Two of these blades make a folding propeller that turns anticlockwise, seen from above, at 2,750 rpm in hover and 4,100 rpm at most. Each lifts 33 N in hover and up to 74 N. The datum is the blade's pivot, 30 mm from the shaft: an 11.9 mm post between two plates 9.3 mm apart. Two 1 mm washers and a spring that works at 1.3 mm share that gap. The hub's central block, 30 mm wide, has its face 17.5 mm from the pivot and must stop the blade at 90 degrees either way. Neighbouring rotor axes are 916 mm apart, and at least 90 mm must remain between tip circles. The pitch is 229 mm. The blades work in spray, grit and sun; 600 a year.

A large slow disc saves hover power, so I take the tip to 351 mm from the pivot, 381 mm from the shaft. That leaves 154 mm between tip circles.

At 600 a year a mould pays, and it repeats a twisted, cambered section that would be slow to machine. PA6-GF30 is cheaper than moulded carbon but more flexible; bending under full lift is still to be tested.

The gap leaves 6 mm for the root. Its eye is 34 mm wide with a 12.2 mm hole, so the net section is (34 - 12.2) x 6 = 131 mm². I estimate a pull of 2.1 kN at top speed, which is 16 MPa. The gate lies behind the eye, so the knit line forms on the unloaded side.

At 90 degrees either way, the corner of a root shoulder meets the hub block at the edge of its face and stops the blade. The chord grows to about 65 mm, then tapers to 9 mm at the tip. Twist falls from 17 to 6 degrees to follow the pitch, and the outer edges stay 0.9 mm thick so that they fill.

CAD program (CadQuery, mm):

```python
"""Blade CCW."""

import math
import cadquery as cq

PIVOT = 30
POST_D = 12
HUB_BLOCK = (25, 30)
ROOT_R = 17
ROOT_T = 6
BLADE = [  # from the pivot: leading edge, trailing edge, twist, thickness, thickness at the edges, camber
    (20, 16, -16, 0, ROOT_T, ROOT_T, 0), (36, 18, -21, 7, 5.4, 3.2, 0.7), (56, 21, -29, 15, 4.6, 1.4, 1.6), (83, 24, -38, 17, 4.4, 0.9, 2.4),
    (121, 24, -39, 14, 4.3, 0.9, 2.6), (176, 22, -34, 11, 4, 0.9, 2.4), (236, 19, -27, 8.5, 3.3, 0.9, 2), (291, 14, -21, 7, 2.7, 0.9, 1.5),
    (329, 9, -15, 6.5, 2, 0.9, 0.9), (351, 0, -9, 6, 1.3, 0.9, 0.2)]


def sin(degrees):
    return math.sin(math.radians(degrees))


def cos(degrees):
    return math.cos(math.radians(degrees))


def swung(point, degrees):
    x, y = point
    return x * cos(degrees) - y * sin(degrees), x * sin(degrees) + y * cos(degrees)


def tangent(centre, r, point, side):
    """Where a line from the point touches the circle."""
    dx, dy = point[0] - centre[0], point[1] - centre[1]
    x, y = swung((r, 0), math.degrees(math.atan2(dy, dx) + side * math.acos(r / math.hypot(dx, dy))))
    return centre[0] + x, centre[1] + y


FULLNESS = ((0, 0), (0.04, 0.42), (0.14, 0.8), (0.33, 1), (0.6, 0.78), (0.82, 0.4), (1, 0))  # share of the chord, share of the thickness


def blade_curve(row, side):
    """Across the blade: its back (1), its middle (0) or its hollow belly (-1)."""
    x, lead, trail, twist, thick, edge, camber = row
    points = []
    for t, f in FULLNESS:
        y = lead + (trail - lead) * t
        z = y * sin(twist) / cos(twist) + 4 * camber * t * (1 - t) + side * edge / 2 + (0.3 + side / 2) * (thick - edge) * f
        points.append(cq.Vector(x, y, z))
    return cq.Edge.makeSpline(points, parameters=[math.sqrt(t) for t, _ in FULLNESS])


def blade_section(row):
    back, belly = blade_curve(row, 1), blade_curve(row, -1)
    return cq.Wire.assembleEdges([
        back,
        cq.Edge.makeLine(back.endPoint(), belly.endPoint()),
        belly,
        cq.Edge.makeLine(belly.startPoint(), back.startPoint()),
    ])


def make_blade_ccw():
    """Gated behind its eye, so the knit line lies on the unloaded side; blades are paired within 0.1 g."""
    stop = (HUB_BLOCK[1] / 2, PIVOT - HUB_BLOCK[0] / 2)  # meets the hub's block at a right angle
    tx, ty = tangent((0, 0), ROOT_R, stop, 1)
    x, half = BLADE[0][:2]
    root = (
        cq.Workplane("XY")
        .circle(POST_D / 2 + 0.1)
        .moveTo(x, -half)
        .lineTo(x, half)
        .lineTo(*stop)
        .lineTo(tx, ty)
        .threePointArc((-ROOT_R, 0), (tx, -ty))
        .lineTo(stop[0], -stop[1])
        .close()
        .extrude(ROOT_T / 2, both=True)
    )
    blade = cq.Solid.makeLoft([blade_section(row) for row in BLADE])
    return root.union(cq.Workplane(obj=blade))


result = make_blade_ccw()
```
